A servo opens a drone's cargo latch through this link. It pulls a sliding bolt, yet must let the bolt move back alone when cargo is snapped in.

Datum: the crank's pin with the latch shut; x toward the bolt.

- Both pins are vertical shoulder screws, 4 mm across, with 5 mm between the faces that enclose the link.
- The bolt's pin is at x = 128. A spring holds it there.
- The crank has a radius of 8 mm and starts on dead centre, pointing at the bolt. It swings 110°, and the bolt follows in a straight line.
- With the crank at rest, the bolt may be pushed up to 10 mm toward the servo, by the cargo or by hand.
- Opening takes about 50 N. If the bolt jams near dead centre, the pull can reach about 2 kN.
- Space is damp but sheltered. 40 a year.

The link is a flat bar with an eye at one end and a slot at the other. Laser cutting from 4 mm aluminium 6061 gives the whole outline at once, and only the eye needs reaming. At 4 mm it leaves 1 mm between the pins' faces, so it can swing with the crank without binding.

The eye is 4.05 mm, a close fit that keeps lost motion small. The slot is 4.3 mm wide, and its end centres lie at x = 117 and x = 128. The far end pulls the bolt's pin when the servo turns. When cargo pushes the bolt back, the pin runs up to 11 mm along the slot and the servo feels nothing.

The bar is 10 mm wide with round ends, which leaves 2.85 mm on each side of the slot. A jam at 2 kN then stresses it to 2,000/(2 x 2.85 x 4) = 88 MPa.

CAD program (build123d, mm):

```python
"""Push rod. Origin on the crank pin."""

from build123d import *

HINGE_PLAY = 0.05
BOLT_PIVOT = -69
SERVO_Y = -205
CRANK = 8
LINK_L = BOLT_PIVOT - SERVO_Y - CRANK
LINK_W = 10
LINK_T = 4
LINK_PIN = 4
LINK_SLOT, LINK_PLAY = 11, 0.3  # the spring keeps the bolt's pin at the slot's end; the slot lets the cargo push the bolt back with the servo at rest

with BuildPart() as rod:
    with BuildSketch():
        SlotCenterPoint((LINK_L / 2, 0), (0, 0), LINK_W)
        SlotCenterPoint((LINK_L - LINK_SLOT / 2, 0), (LINK_L, 0), LINK_PIN + LINK_PLAY, mode=Mode.SUBTRACT)
    extrude(amount=LINK_T)
    Hole((LINK_PIN + HINGE_PLAY) / 2)

result = rod.part
```
